The deck tops a robot's wheeled base. Torso and head stand on it, and electronics hang below. Positions are in mm from the robot's axis, x sideways, y aft.

- Under it: eight pillars with M5 threads at (±106, ±42) and (±45, ±118).
- On it: two 20 x 40 uprights with M5 threads at (±40, 20) and (±40, 40).
- Lidar, M4 from below: (±22, −142), (±22, −98).
- Base cover, M4 from above: (±70, 26), (±25, 120).
- Circuit boards 8 mm below, M3: x 0 and ±76 at y −76 and 6; x ±23 and ±83 at y 16 and 72.
- A bushing for the cable harness, for a 35 mm hole in a 4 mm panel: (0, 30).
- Cable ties, for 4.8 mm holes: (±90, ±92), (−24, 84), (−6, 84).
- Worst load: 100 N fore or aft, 740 mm above.
- The cover's inside is 180 from the axis.
- At the back, the cover holds a power switch (x −20) and a charging socket (x 22). They reach in to y 169, their leads further, and must pass the deck as the cover is lowered over it.
- 1,500 a year.

All the neighbours meet two parallel faces, so the deck is a flat plate whose holes do the locating. Laser cutting puts them all in place in one set-up.

The push makes 74 N m at the uprights' feet. Counted as a strip 160 mm wide between the front and rear pillars, the plate sees about 46 N m at most. Less the harness hole and screw holes, 4 mm of thickness gives roughly 150 MPa. 5052-H32 yields near 190, so it holds, but I wouldn't go thinner. Aluminium keeps this weight, well above the floor, low.

The disc has a radius of 170 mm, 10 mm inside the cover, and its back is cut straight at 150 mm. Pillars and uprights get 5.5 mm clearance holes. The cover's screws get M4 clinch nuts in 5.4 mm holes. Fourteen pressed stand-offs in 4.2 mm holes carry the boards, so nobody has to hold a nut.

The model, in FreeCAD:

```python
"""Deck."""

import math

import FreeCAD as App
import Part
from FreeCAD import Vector

CLEAR = {2.2: 2.6, 2.9: 3.4, 3: 3.4, 3.5: 4, 4: 4.5, 5: 5.5, 6: 6.6, 8: 9}  # clearance holes by screw
CLINCH = {3: (4.2, 6.3, 1.5), 4: (5.4, 7.9, 2), 5: (6.4, 8.7, 2)}  # self-clinching nuts: hole, body, height
STANDOFF_D = 4.2
SIDES = (-1, 1)  # left and right, as a user who faces the robot sees them
DOME_SCREWS = [(s * x, y) for s in SIDES for x, y in ((70, 26), (25, 120))]
LIDAR_Y = -120
LIDAR_PITCH = 44
DECK_T = 4
DECK_R = 170
DECK_BACK = 150
ROD_X = 106
ROD_Y = 42
RODS = [(s * ROD_X, t * ROD_Y) for s in SIDES for t in SIDES]
POSTS = [(s * 45, t * 118) for s in SIDES for t in SIDES]
BOARD_INSET = 4
POWER_BOARD, POWER_AT = (160, 90), (0, -35)
DRIVER_BOARD, DRIVER_AT = (68, 64), [(s * 53, 44) for s in SIDES]
SPINE_X = 40
SPINE_Y = 30
SPINE = (20, 40)
SPINE_SCREWS = [(s * SPINE_X, SPINE_Y + t * SPINE[0] / 2) for s in SIDES for t in SIDES]
HARNESS_D = 35
TIE_HOLE = 4.8
CORNER_TIE, SWITCH_TIE, CHARGER_TIE = (90, 92), (-24, 84), (-6, 84)  # under the deck; they keep the leads from the wheels and their sprung mounts
DECK_TIES = [*[(s * CORNER_TIE[0], t * CORNER_TIE[1]) for s in SIDES for t in SIDES], SWITCH_TIE, CHARGER_TIE]


def board_holes(size, at=(0, 0)):
    return [(at[0] + s * (size[0] / 2 - BOARD_INSET), at[1] + t * (size[1] / 2 - BOARD_INSET)) for s in SIDES for t in SIDES]


POWER_HOLES = board_holes(POWER_BOARD) + [(0, s * (POWER_BOARD[1] / 2 - BOARD_INSET)) for s in SIDES]
BASE_STANDOFFS = [(POWER_AT[0] + x, POWER_AT[1] - y) for x, y in POWER_HOLES] + [p for at in DRIVER_AT for p in board_holes(DRIVER_BOARD, at)]
LIDAR_SCREWS = [(s * LIDAR_PITCH / 2, LIDAR_Y + t * LIDAR_PITCH / 2) for s in SIDES for t in SIDES]

back_x = math.sqrt(DECK_R**2 - DECK_BACK**2)
left, right = Vector(-back_x, DECK_BACK, 0), Vector(back_x, DECK_BACK, 0)
rim = Part.Arc(left, Vector(0, -DECK_R, 0), right).toShape()
back = Part.LineSegment(right, left).toShape()
deck = Part.Face(Part.Wire([rim, back])).extrude(Vector(0, 0, DECK_T))

holes = []
for points, d in ((RODS + POSTS + SPINE_SCREWS, CLEAR[5]), (LIDAR_SCREWS, CLEAR[4]), (DOME_SCREWS, CLINCH[4][0]), ([(0, SPINE_Y)], HARNESS_D),
                  (BASE_STANDOFFS, STANDOFF_D), (DECK_TIES, TIE_HOLE)):
    for x, y in points:
        holes.append(Part.makeCylinder(d / 2, DECK_T + 2, Vector(x, y, -1)))

result = deck.cut(holes)
Part.show(result)
```
